At the far end of a toothed-belt drive the belt turns back round a free-running wheel. Design that wheel; two go into each machine, 600 a year.

Neighbours, measured from the belt's centre plane:
- A GT2 belt 10 mm wide, teeth inward. The motor's pulley is 12.2 mm across its teeth, and both runs must stay parallel.
- Two shielded bearings, 4 × 9 × 4 mm, on a fixed screw. Between their inner rings is a spacer 5 mm long and 5.5 across, centred on the belt.
- 7.2 mm is free to either side, and 22 mm across.

The belt moves at up to 400 mm/s and pulls on the wheel with up to 280 N. It must not wander off. The bearings must turn freely, however hard the screw is tightened.

The tread is smooth, so the belt rides on the tips of its teeth. With the pulley's own diameter, 12.2 mm, each run would end about 0.75 mm further out than at the pulley: close to parallel, but short of the brief. The tread is therefore 12.2 − 2 × 0.75 = 10.7 mm in diameter, so that the belt's teeth reach in to it and both runs are parallel. The tread is 11 mm wide for a 10 mm belt, with 1 mm flanges of 18 mm diameter to keep the belt on. Overall length is 13 mm, inside the 14.4 available.

Free turning depends on the bore. The spacer puts the bearings' inner faces 5 mm apart. The web between the seats is only 4.5 mm, so each outer ring stays 0.25 mm clear of it. The spacer alone then sets the distance, and tightening the screw loads the inner rings but not the balls. This needs the bearings pressed in with a flat mandrel on both rings, the first flush with the wheel's end, the second only until it meets the spacer; an outer ring pressed on toward the web would load the balls. The web's 8 mm bore clears the 5.5 mm spacer.

The seats are 8.988 mm for a light press, with 0.3 mm lead-ins, and leave a 0.86 mm wall under the tread, where the bearings' outer rings back it up. Each bearing carries half of the 280 N.

It is turned from 6061 bar; the second seat is bored with the part held in a collet.

The part in build123d (millimetres):

```python
"""Idler."""

from build123d import *

PULLEY = 12.2
BELT_TOOTH = 0.75  # the smooth tread lies that much deeper than the pulley's, so that both runs are parallel
PULLEY_FLANGE = 18
BELT_WIDTH = 10
BEARING = (4, 9, 4)  # 684: bore, outside, width
BEARING_SEAT = BEARING[1] - 0.012  # N7
IDLER_LENGTH = 13
IDLER_BORE = 8
IDLER_SEAT_DEPTH = BEARING[2] + 0.25  # the web stays clear of the outer rings, so the spacer alone sets the bearings apart


def turned(profile, mode=Mode.ADD):
    """Revolves a profile of (radius, z) about z."""
    with BuildSketch(Plane.XZ) as section:
        Polygon(*profile, align=None)
    revolve(section.sketch, Axis.Z, mode=mode)


end, tread, seat, rim = IDLER_LENGTH / 2, BELT_WIDTH / 2 + 0.5, BEARING_SEAT / 2, PULLEY_FLANGE / 2
half = [(PULLEY / 2 - BELT_TOOTH, tread), (rim, tread), (rim, end), (seat + 0.3, end), (seat, end - 0.3), (seat, end - IDLER_SEAT_DEPTH), (IDLER_BORE / 2, end - IDLER_SEAT_DEPTH)]
with BuildPart() as idler:
    turned(half + [(r, -z) for r, z in half[::-1]])

result = idler.part
```
